A screw lift raises shelves by turning two nuts, each held in a housing in a 20 mm aluminium platform. All depths here are from the platform's top face. The platform has an 80 mm bore with a recess 108.5 mm wide and 7 deep, and four M5 threads on a 94 mm circle. A thrust ball bearing, 45 x 65 x 14, lies with its standing washer's lower face at 20 mm; its upper washer turns with the nut, as does the nut's 64 mm flange above it. A tapered roller bearing's cup, 68 mm outside and 12 wide, sits from 25 to 37 mm. The nut's journal is 45 mm. A gear turns 2 mm above the platform. The nut presses down with up to 10 kN and pulls up with up to 6 kN. Yearly quantity: 400.

Both bearing seats must share one axis, so this is a turned part, in C45. Its flange, 108 mm wide and 7 thick, rests on the floor of the recess. The downward load goes straight into the platform, and the four screws hold only the upward pull. They are countersunk, because a gear passes just above.

Between the bearings stands a web 5 mm thick. Taken as a cantilever from the bearing's ball circle, it sees 10,000/(π x 55) x 5 mm of moment per millimetre, about 70 MPa, which C45 bears easily. Its 48 mm bore clears the journal by 1.5 mm all round. A 1 mm step on its underside keeps it off the turning rollers.

The thrust bearing is gripped over only 5 mm, at its standing washer. Above that the bore opens to 67 mm, so the turning washer has 1 mm of air and the nut's flange 1.5 mm. If the seat ran on upward, it would rub on the washer.

CAD program (build123d, mm):

```python
"""Nut housing."""

import math
from build123d import *

CLEAR = {3: 3.4, 4: 4.5, 5: 5.5, 6: 6.6, 8: 9}  # ISO 273 medium
SUNK_HEAD = 2.24  # ISO 10642, in diameters
LEAD_IN = 0.5
SLIP = 0.04  # comes off a spigot that is pushed in by hand
TIGHT = 0.02  # comes off the seat of a bearing or dowel


def circle_of(circle, count, first=0, centre=(0, 0)):
    """Evenly spaced points on a bolt circle."""
    turns = [math.radians(first + 360 * k / count) for k in range(count)]
    return [(centre[0] + circle / 2 * math.cos(t), centre[1] + circle / 2 * math.sin(t)) for t in turns]


PLATFORM_Z, PLATFORM_THICK = 148, 20
PLATFORM_TOP = PLATFORM_Z + PLATFORM_THICK
NUT_Z = 162
NUT_D = 45
THRUST_BEARING = (45, 65, 14)
RADIAL_BEARING = (45, 68, 15)
THRUST_SEAT, THRUST_RELIEF_D = 5, 67  # only the housing washer is gripped; cage and shaft washer run free
RADIAL_CUP = (60, 65, 12)
HOUSING_D, HOUSING_LENGTH, HOUSING_FLANGE, HOUSING_BOLTS = 80, 37, (108, 7), (94, 4, 75)


def polygon(points, plane=Plane.XY):
    """A face through points (u, v) or (u, v, corner radius)."""
    with BuildSketch() as outline:
        flat = [p[:2] for p in points]
        turning = sum(a[0] * b[1] - a[1] * b[0] for a, b in zip(flat, flat[1:] + flat[:1]))
        Polygon(*(flat if turning > 0 else flat[::-1]), align=None)
        for u, v, radius in (p for p in points if len(p) == 3):
            fillet(outline.vertices().sort_by_distance((u, v, 0))[0], radius)
    return plane * outline.sketch.face()


def half_section(points):
    """The face (radius, z) that is revolved about z."""
    return polygon(points, Plane.XZ)


def countersunk(d):
    CounterSinkHole(CLEAR[d] / 2, SUNK_HEAD * d / 2, None, 90)


def housing_profile():
    body, flange, c = (HOUSING_D - SLIP) / 2, HOUSING_FLANGE[0] / 2, LEAD_IN
    thrust, radial, waist, shoulder = (THRUST_BEARING[1] - TIGHT) / 2, (RADIAL_BEARING[1] - TIGHT) / 2, NUT_D / 2 + 1.5, RADIAL_CUP[0] / 2 + 0.5
    floor, low, under, roof = NUT_Z - THRUST_BEARING[2] - PLATFORM_TOP, -HOUSING_LENGTH, -HOUSING_FLANGE[1], RADIAL_CUP[2] - HOUSING_LENGTH
    relief, land = THRUST_RELIEF_D / 2, floor + THRUST_SEAT
    return [(radial, low + c), (radial + c, low), (body - c, low), (body, low + c), (body, under - 2), (body - 0.4, under - 2), (body - 0.4, under), (flange - c, under), (flange, under + c), (flange, 0),
            (relief + c, 0), (relief, -c), (relief, land + 2), (thrust, land), (thrust, floor), (waist, floor), (waist, roof + 1), (shoulder, roof + 1), (shoulder, roof), (radial, roof)]


with BuildPart() as housing:
    revolve(half_section(housing_profile()))
    with Locations(*circle_of(*HOUSING_BOLTS)):
        countersunk(5)

result = housing.part
```
